A 13.56 MHz reader must see floor markers through the steel floor of a vehicle, and steel close to it spoils its range. The floor therefore has an opening, 90 along the vehicle by 106 across. Your part carries the reader in the middle of it.

From the opening's centre: M4 nuts in the floor at ±42 along and ±60 across. The reader's housing is 42 along by 56 across, with ears out to 82 across and M4 holes at ±35 across. Its underside should be level with the floor's underside, 25 above the ground. It weighs 45 g.

Leave at least 15 to the ground, screw heads included. Whatever lies beneath the reader must let its field through. 300 a year.

The carrier lies between the reader and its markers, so it can't be metal. I take a flat 4 mm ABS sheet, cut and drilled on a CNC router; a plate needs no tool at this volume. It must not be laser cut: ABS melts at the edges and gives off poisonous fumes.

Screwed up against the floor's underside, its top face is exactly where the reader's underside should be, so no spacers are needed. Its own underside is then 21 mm above the ground, and the button heads of the M4 screws end at about 19 mm.

The plate is 102 by 136 mm. It covers the opening, laps the steel by 6 mm along the vehicle and 15 mm across it, and leaves 8 mm or more from hole centres to edges. The reader's housing stays 24 mm from the steel along the vehicle and 25 mm across. Six 4.5 mm holes take the four floor screws and the reader's two.

CAD program (build123d, mm):

```python
"""Reader carrier."""

from build123d import *

CLEAR = {3: 3.4, 4: 4.5, 5: 5.5, 6: 6.6, 8: 9}
READER_SCREWS = 70
CARRIER, CARRIER_T, CARRIER_SCREWS = (102, 136), 4, (84, 120)
SIDES = (1, -1)  # left and right, or front and rear


def corners(size):
    return [(a * size[0] / 2, b * size[1] / 2) for a in SIDES for b in SIDES]


with BuildPart() as carrier:
    with BuildSketch():
        RectangleRounded(*CARRIER, 8)
        with Locations(*corners(CARRIER_SCREWS), *[(0, s * READER_SCREWS / 2) for s in SIDES]):
            Circle(CLEAR[4] / 2, mode=Mode.SUBTRACT)
    extrude(amount=CARRIER_T)

result = carrier.part
```
